Two live terminals with their sprung carbons must sit in the rear of a 24 V motor, insulated from its steel and at a fixed angle to its magnets. From the rear plate's inner face, the datum, the 0.91 mm plate has two opposite 2.6 × 6.4 mm windows 13.75 mm off the axis and four 2.1 mm holes 12.5 mm off it, at 45 degrees to them; the terminals, 0.46 × 4 mm, pass the windows, their 6 mm feet begin 3.2 mm ahead, and the brush springs reach 9.2 mm ahead and 14.8 mm from the axis. The case has a 33.38 mm bore, measures 35.6 mm across the outside of its mouth and has, in line with one window, a 3 mm notch reaching 1.39 mm ahead, a 6 mm collar turns in the centre, leads are soldered on, carbons press with 0.85 N and may spark, and 50,000 are needed yearly.

Live parts lie close to steel around and behind them, so the holder is a cup of insulating plastic, injection moulded in PA6-GF30 of grade V0 because the carbons may spark. Its floor is 1.2 mm thick, and an 8 mm skirt covers the full width of the brush springs. At 33.1 mm across, it clears the case by 0.14 mm a side. The skirt has 1 degree of draft.

Two bosses fill the plate's windows and put about 1 mm of plastic round each terminal. The slots are 0.03 mm tight, and posts 2 mm high seat the feet, so a pull on a lead does not rest on the slot's grip alone.

A 2.8 mm key enters the case's notch. Its 0.1 mm of play a side, at 17 mm radius, lets the brushes turn only about 0.3 degrees either way.

Four 2 mm pegs pass through the plate and are heat-staked into 3.5 mm heads. The 9 mm centre hole leaves 1.5 mm round the turning collar.

The part in OpenSCAD (millimetres):

```openscad
// Brush holder. z = 0 is the floor's front face, 1.2 mm ahead of the rear plate's inner face; +z points to the rear.

$fn = 180;

MOUTH_D = 35.6;
KEY_W = 2.8;
PLATE_T = 0.91;
WINDOW = [2.6, 6.4];
WINDOW_CORNER = 0.5;
HOLDER_D = 33.1;
HOLDER_T = 1.2;
HOLDER_HOLE = 9;
SKIRT_L = 8;
POST = [3.5, 7.4];
POST_L = 2;
HOLDER_BOSS_L = 1.6;
DRAFT = 1;
PEG_R = 12.5;
PEG_D = 2;
PEG_HEAD_D = 3.5;
PEG_HEAD_L = 1;
TERMINAL_X = 13.75;
TERMINAL_W = 4;
TERMINAL_T = 0.46;
SLOT_TIGHT = 0.03;

TERMINALS = [0, 180];
PEGS = [45, 135, 225, 315];
staked = true;

skirt_r = HOLDER_D / 2;
eps = 0.01;

module polar(r, angles) {
    for (a = angles) rotate(a) translate([r, 0, 0]) children();
}

module rounded_rectangle(size, r) {
    offset(r) square([size[0] - 2 * r, size[1] - 2 * r], center = true);
}

// end plate and skirt, drafted on both sides and filleted where they meet inside
module cup() {
    fillet_r = HOLDER_T / 2;
    inner_r = skirt_r - HOLDER_T;
    lean = SKIRT_L * tan(DRAFT);
    fillet_x = inner_r + fillet_r * tan(DRAFT) - fillet_r / cos(DRAFT);
    steps = 16;
    rotate_extrude()
        polygon(concat(
            [[0, 0]],
            [for (i = [0:steps])
                let (a = 90 + (DRAFT - 90) * i / steps)
                [fillet_x + fillet_r * cos(a), fillet_r * (sin(a) - 1)]],
            [
                [inner_r + lean, -SKIRT_L],
                [skirt_r - lean, -SKIRT_L],
                [skirt_r, 0],
                [skirt_r, HOLDER_T],
                [0, HOLDER_T]
            ]
        ));
}

module peg() {
    translate([0, 0, HOLDER_T - eps])
        cylinder(d = PEG_D, h = PLATE_T + 2 * eps);
    translate([0, 0, HOLDER_T + PLATE_T])
        if (staked)
            cylinder(d = PEG_HEAD_D, h = PEG_HEAD_L);
        else
            cylinder(d = PEG_D, h = PEG_HEAD_L * pow(PEG_HEAD_D / PEG_D, 2));
}

module holder() {
    difference() {
        union() {
            cup();
            translate([0, -KEY_W / 2, 0])
                cube([MOUTH_D / 2 - 0.1, KEY_W, HOLDER_T]);
            // posts that the terminals' feet seat on
            polar(TERMINAL_X - WINDOW[0] / 2, TERMINALS)
                translate([0, -POST[1] / 2, -POST_L])
                    cube([POST[0], POST[1], POST_L + eps]);
            // bosses that insulate the terminals from the rear plate
            polar(TERMINAL_X, TERMINALS)
                translate([0, 0, HOLDER_T - eps])
                    linear_extrude(HOLDER_BOSS_L + eps)
                        rounded_rectangle([WINDOW[0] - 0.1, WINDOW[1] - 0.1], WINDOW_CORNER);
            polar(PEG_R, PEGS) peg();
        }
        translate([0, 0, -eps])
            cylinder(d = HOLDER_HOLE, h = HOLDER_T + 2 * eps);
        polar(TERMINAL_X, TERMINALS)
            cube([TERMINAL_T - SLOT_TIGHT, TERMINAL_W - SLOT_TIGHT, SKIRT_L], center = true);
    }
}

holder();
```
